A live brush holder must hang from an earthed wall inside a spindle housing. Datum: wall face y = 0, spindle axis x = z = 0, in mm.

- The wall has M6 threads at x -113, z ±33.
- The holder's back lies at y 25.4, from x -100 to -47, with M6 threads at x -80, z ±22.
- A bearing housing 130 across stands 9 out of the wall around the axis.
- The same part carries an M12 x 1 sensor, 80 long, on the line y 16, z 0. Its face is at x -38, and its nut is tightened from the side at -x.
- The housing's side wall is at x -144.6. A window in it, y 2 to 121 and z ±95, gives access.
- About 100 V stands between holder and wall. Brush springs push with 40 N.
- Dry and warm, with some brush dust. 24 a year.

No screw may join the two sides, so each pair ends inside the block. I mill it from phenolic laminate, which insulates and takes a thread: 82 x 25.4 x 88 mm.

The wall's screws enter from the front and the holder's from the back, all in counterbores with washers. The holder's screw heads stop 5.4 mm short of the wall. The wall's screw heads lie 8 mm to the side of the holder. Brush dust can bridge a small gap, so I want these distances.

Beside the bearing housing the block's edge stays at x -70, 5 mm clear. The sensor screws into 20 mm of M12 x 1 thread, with a 13 mm clearance bore behind it. A notch 44 mm high, open to the side, lets a spanner reach its nut.

Past that edge the sensor's brass barrel runs on, 3.4 mm from the holder and 1 mm from the bearing housing. With the barrel bare, dust has only 4.4 mm in all to bridge. So the block has a tongue between holder and barrel: 3 mm thick, y 22.4 to 25.4, from x -70 to -40 and z ±30. Dust from the holder has over 10 mm to cross round the tongue. Its shortest way past the sensor is at the holder's other edge: 6 mm to the sensor's brass nut and 1 mm from barrel to bearing housing, 7 mm in all. The tongue costs a blank 82 mm wide, where the plain block needs 52.

The model, in CadQuery:

```python
"""Insulator. The wall face, y = 0 in the brief, lies at y = 119.05 here; x and z are the same."""

import cadquery as cq

CLEARANCE = 6.6  # M6
COUNTERBORE = 13
INCH = 25.4
T34 = 19.05

WALL_Y = (100, 100 + T34)
FLAG_Y = 135
INSULATOR_X, INSULATOR_Y = (-122, -70), (WALL_Y[1], WALL_Y[1] + INCH)
HOME_NUT_X = -106
INSULATOR_GRIP = 18  # from under the head to the tapped piece
HOLDER_GRIP = 14
WASHER = 1.6  # its thickness

body = cq.Workplane(origin=(INSULATOR_X[0], INSULATOR_Y[0], 0)).box(
    INSULATOR_X[1] - INSULATOR_X[0], INCH, 88, centered=(False, False, True)
)

# the tongue between the holder and the sensor's barrel
tongue = cq.Workplane(origin=(INSULATOR_X[1], INSULATOR_Y[1] - 3, 0)).box(
    -40 - INSULATOR_X[1], 3, 60, centered=(False, False, True)
)

notch = (
    cq.Workplane(origin=(INSULATOR_X[0] - 20, INSULATOR_Y[0], 0))
    .box(HOME_NUT_X - INSULATOR_X[0] + 20, INCH, 44, centered=(False, False, True))
    .edges("|Y")
    .fillet(7.5)
)

body = body.union(tongue).cut(notch)

# Insulator screws
body = (
    body.copyWorkplane(cq.Workplane("ZX", origin=(0, INSULATOR_Y[1], 0)))
    .pushPoints([(-33, -113), (33, -113)])
    .cboreHole(CLEARANCE, COUNTERBORE, INCH - INSULATOR_GRIP + WASHER)
)

# Holder screws
body = (
    body.copyWorkplane(cq.Workplane("XZ", origin=(0, INSULATOR_Y[0], 0)))
    .pushPoints([(-80, -22), (-80, 22)])
    .cboreHole(CLEARANCE, COUNTERBORE, INCH - HOLDER_GRIP + WASHER)
)

# M12 x 1 for the home sensor
body = (
    body.copyWorkplane(cq.Workplane("ZY", origin=(INSULATOR_X[0], FLAG_Y, 0)))
    .pushPoints([(0, 0)])
    .cboreHole(12, 13, INSULATOR_X[1] - INSULATOR_X[0] - 20)
)

result = body
```
